The front wheel of a mower turns on this axle, which takes up to 4 N m from a gear motor and passes part of it to a belt pulley. All positions are outward from the chassis wall. The motor's D-shaft, 8 mm by 7 over the flat, ends at 20 mm with its flat from 5 mm on, and must carry no side load. Two ball bearings of 15 mm bore and 7 mm width start at 6 and 27.2 mm. Between them sits a plastic pulley from 14 to 27 mm, with a bore of 18.95 mm and two flats 16.05 mm apart. A seal runs on 15 mm diameter from 36.5 to 41.5 mm. The wheel's drive washer starts at 45 mm; the hub ends at 61 mm and has a 15.12 mm bore with flats 13.1 mm apart. An M10 x 12 screw clamps it. The wheel may take a 120 N bump at 50.5 mm. It works in rain; 8,000 a year.

Torque comes in at one end, and wheel load must stay away from the motor. So the inner end is a D-shaped socket with 0.1 mm of play, and the shaft floats in it. At 4 N m, half the flat (2.6 x 11.5 mm, at a lever of about 1.8 mm) bears some 75 MPa on average, which stainless 303 takes. That grade also turns well and stands rain.

The axle is turned in two chuckings. A 19 mm collar between the bearings spaces them and carries the pulley on two milled flats. Two more flats, 13 mm apart, start at 45 mm, and their shoulders stop the wheel's washer.

The socket is broached. Its 6 mm pilot hole runs on for 15.5 mm to take the chips. It ends just over 2 mm short of the M10's drilled hole, so no water passes through. The axle ends 0.4 mm inside the hub's face, so the screw clamps the wheel and not the axle.

CAD program (FreeCAD, mm):

```python
"""Drive axle."""

import math
import FreeCAD as App
import Part
from FreeCAD import Vector

WHEEL_FACE_Y = 174
RECESS_DEEP = 7
HUB_DEEP = 21.5
TUB_Y = 106
AXLE_D = 15
BEARING_W = 7
INNER_BEARING = 6
OUTER_BEARING = 27.2
COLLAR_D = 19
COLLAR_FLATS = 16
WHEEL_FLATS = 13
WASHER_T = 1.5
HUB_SEAT = WHEEL_FACE_Y - RECESS_DEEP - TUB_Y
AXLE_END = HUB_SEAT - 0.4  # short of the hub's face, so that the screw clamps the wheel
WHEEL_STOP = WHEEL_FACE_Y - HUB_DEEP - WASHER_T - TUB_Y
AXLE_START, SOCKET_FROM, SOCKET_TO, SOCKET_END, AXLE_TAP, AXLE_DRILL = 3.5, 8.5, 20.5, 36, 14.5, 18
PULLEY_AT = 14
MOTOR_SHAFT_D, MOTOR_SHAFT_FLAT = 8, 3  # the motor's D-shaft is 8 by 7, so its flat lies 3 from the axis
SOCKET_PLAY = 0.1
SOCKET_MOUTH = 8.5


def tan(degrees):
    return math.tan(math.radians(degrees))


def turned(outline):
    """The solid of revolution of an outline in radius and height."""
    points = [Vector(r, 0, z) for r, z in outline]
    face = Part.Face(Part.makePolygon(points + points[:1]))
    return face.revolve(Vector(0, 0, 0), Vector(0, 0, 1), 360)


def tapped_hole(d, pitch, thread, drilled):
    """A blind tapped hole that runs up from z = 0, with its drill's point."""
    core = (d - pitch) / 2
    return turned([(0, 0), (d / 2, 0), (d / 2, thread), (core, thread), (core, drilled), (0, drilled + core / tan(59))])


COLLAR_FROM, COLLAR_TO = INNER_BEARING + BEARING_W, OUTER_BEARING
JOURNAL_R, COLLAR_R = AXLE_D / 2, COLLAR_D / 2
AXLE_MIDDLE = [(JOURNAL_R - 0.5, AXLE_START), (JOURNAL_R, AXLE_START + 1), (JOURNAL_R, COLLAR_FROM), (COLLAR_R, COLLAR_FROM), (COLLAR_R, COLLAR_TO - 1), (COLLAR_R - 0.5, COLLAR_TO),
               (JOURNAL_R, COLLAR_TO), (JOURNAL_R, AXLE_END - 1), (JOURNAL_R - 0.5, AXLE_END)]


def axle_flats():
    """What is milled off an axle: two flats for the pulley and two for the wheel."""
    return [Part.makeBox(4, COLLAR_D, end - start, Vector(k * (flats / 2 + 2) - 2, -COLLAR_D / 2, start))
            for k in (-1, 1) for flats, start, end in ((COLLAR_FLATS, PULLEY_AT, COLLAR_TO), (WHEEL_FLATS, WHEEL_STOP, AXLE_END))]


def d_bore(play, start, end):
    """The hole for a motor's D-shaft, with its flat toward +x."""
    r = (MOTOR_SHAFT_D + play) / 2
    bore = Part.makeCylinder(r, end - start, Vector(0, 0, start))
    return bore.cut(Part.makeBox(r, 4 * r, end - start + 2, Vector(MOTOR_SHAFT_FLAT + play / 2, -2 * r, start - 1)))


BROACH_PILOT = 2 * MOTOR_SHAFT_FLAT


def make_drive_axle():
    mouth, pilot = SOCKET_MOUTH / 2, BROACH_PILOT / 2
    axle = turned([(0, AXLE_START), *AXLE_MIDDLE, (0, AXLE_END)])
    # The mouth's cone leads the shaft in; the pilot hole runs on as room for the broach's chips
    axle = axle.cut(turned([(0, AXLE_START), (mouth + 0.5, AXLE_START), (mouth, AXLE_START + 0.5), (mouth, SOCKET_FROM), (pilot, SOCKET_FROM + (mouth - pilot) / tan(59)), (pilot, SOCKET_END), (0, SOCKET_END + pilot / tan(59))]))
    axle = axle.cut(d_bore(SOCKET_PLAY, SOCKET_FROM, SOCKET_TO))
    thread = tapped_hole(10, 1.5, AXLE_TAP, AXLE_DRILL)
    thread.Placement = App.Placement(Vector(0, 0, AXLE_END), App.Rotation(Vector(1, 0, 0), 180))
    axle = axle.cut(thread)
    for flat in axle_flats():
        axle = axle.cut(flat)
    return axle.removeSplitter()


result = make_drive_axle()
Part.show(result)
```
